We need a folding propeller blade for a survey drone, for the rotors that turn anticlockwise seen from above. Two blades make a rotor.

The blade turns on a 3 mm pin, 8 mm from the motor's axis, between two flat faces 4.6 mm apart. A central post 5.2 mm across stands between the two pins. The blade must fold at least 82° either way from straight. Round the pin, on top, lies an O-ring of 3 mm bore and 1.5 mm cord, which is to be squeezed by about a fifth so that a folded blade stays put.

At full power the rotor turns at 5,200 rpm, takes 0.26 N m and should lift 12 N or more; in hover it turns at 3,900 rpm. The nearest rotor's axis is 442 mm away, and the tips should pass at least 40 mm apart. Blades meet dust, dew and the odd stalk, and are replaced in the field. Build quantity: 240 a year.

Blades must match in weight and twist, and they are spares, so this part earns a small mould. PA6 with 30% glass is stiff and tough enough for thin sections.

The tip reaches a radius of 196.8 mm, which leaves 48 mm to the next rotor. The pitch is 135 mm. The blade is widest at 66 mm radius, 33 mm, and thins from 4 mm beside the root to 1.1 mm at the tip. Its edges stay at least 0.8 mm thick, so that the mould fills.

The root is 4.4 mm thick in the 4.6 mm gap. Its 5.1 mm radius clears the post by 0.3 mm and lets the blade fold about 106°. A recess 6.6 mm wide and 1 mm deep leaves 1.2 mm for the O-ring's 1.5 mm.

At about 13 g, with its centre of mass 88 mm out, the blade pulls 0.013 × 0.088 × 545² = 340 N. Beside the pin 27 mm² remains, so the mean stress is 13 MPa. Lift and fatigue need a spin test.

The model, in CadQuery:

```python
"""Blade CCW. The pin's axis is z, and z = 0 lies halfway up the root; the blade runs along x, and the motor's axis is at x = -8."""

import math
import cadquery as cq

ROTOR_R, PROP_PITCH = 197, 135
BLADE_PIN_X = 8
BLADE_PIN_D = 3
BLADE_ROOT_R = 5.1
BLADE_ROOT_T = 4.4
BLADE_PLAY = 0.1
FRICTION_SEAT = (6.6, 1)
BLADE_ROWS = [  # radius, chord ahead of and behind the pin's line, thickness, edge land, share of the pitch angle
    (14, 4.6, 4.6, 4, 3.2, 0),
    (26, 6, 7, 3.6, 2, 0.15),
    (44, 10.5, 16, 3.4, 1, 0.7),
    (66, 12.5, 20.5, 3.1, 0.8, 1),
    (100, 11.5, 19.5, 2.7, 0.8, 1),
    (140, 8.5, 16.5, 2.2, 0.8, 1),
    (175, 4.5, 13.5, 1.7, 0.8, 1),
    (190, 1, 12, 1.4, 0.8, 1),
    (ROTOR_R - 0.5, -4.5, 11, 1.1, 0.8, 1),
]


def even(rows, count, sizes=4):
    """Rows at even steps, on curves through the given ones that never overshoot them."""
    steps = [math.hypot(b[0] - a[0], max(abs(v - u) for u, v in zip(a[1:sizes], b[1:sizes]))) for a, b in zip(rows, rows[1:])]
    rates = [[(v - u) / h for u, v in zip(a, b)] for a, b, h in zip(rows, rows[1:], steps)]
    slopes = [rates[0], *([2 * p * q / (p + q) if p * q > 0 else 0 for p, q in zip(a, b)] for a, b in zip(rates, rates[1:])), rates[-1]]
    out = []
    for i in range(count):
        s, k = i * sum(steps) / (count - 1), 0
        while k < len(steps) - 1 and s > steps[k]:
            s, k = s - steps[k], k + 1
        t, h = s / steps[k], steps[k]
        out.append(tuple(round((1 + 2 * t) * (1 - t) ** 2 * a + t * (1 - t) ** 2 * h * p + t * t * (3 - 2 * t) * b + t * t * (t - 1) * h * q, 6)
                         for a, b, p, q in zip(rows[k], rows[k + 1], slopes[k], slopes[k + 1])))
    return out


def blade_stations():
    """For each section: x from the pin, its leading and trailing points (y, z), its thickness, its edge land and the share of its crown that lies on the back."""
    stations = []
    for radius, ahead, behind, thick, land, share in even(BLADE_ROWS, 17, 3):
        slope = share * PROP_PITCH / (2 * math.pi * radius)
        stations.append((radius - BLADE_PIN_X, (ahead, ahead * slope), (-behind, -behind * slope), thick, land, 0.5 + 0.35 * share))
    return stations


hand = 1

crown = [(0, 0), (0.08, 0.55), (0.3, 1), (0.65, 0.7), (1, 0)]  # share of the chord, share of the crown
sections = []
for x, lead, trail, thick, land, camber in blade_stations():
    on = lambda t, lift: (hand * (lead[0] + t * (trail[0] - lead[0])), lead[1] + t * (trail[1] - lead[1]) + lift)
    back = [on(t, land / 2 + camber * (thick - land) * c) for t, c in crown]
    face = [on(t, -land / 2 - (1 - camber) * (thick - land) * c) for t, c in crown]
    section = (
        cq.Workplane("YZ", origin=(x, 0, 0))
        .spline(back)
        .lineTo(*face[-1])
        .spline(face[-2::-1], includeCurrent=True)
        .close()
    )
    sections.append(section.val())
blade = cq.Workplane(obj=cq.Solid.makeLoft(sections))

root_end = BLADE_ROWS[0][0] - BLADE_PIN_X + 1
root = (
    cq.Workplane("XY")
    .moveTo(root_end, -BLADE_ROOT_R)
    .lineTo(root_end, BLADE_ROOT_R)
    .lineTo(0, BLADE_ROOT_R)
    .threePointArc((-BLADE_ROOT_R, 0), (0, -BLADE_ROOT_R))
    .close()
    .extrude(BLADE_ROOT_T / 2, both=True)
    .faces(">Z")
    .workplane(origin=(0, 0, 0))
    .cboreHole(BLADE_PIN_D + 2 * BLADE_PLAY, *FRICTION_SEAT)
)

result = blade.union(root)
```
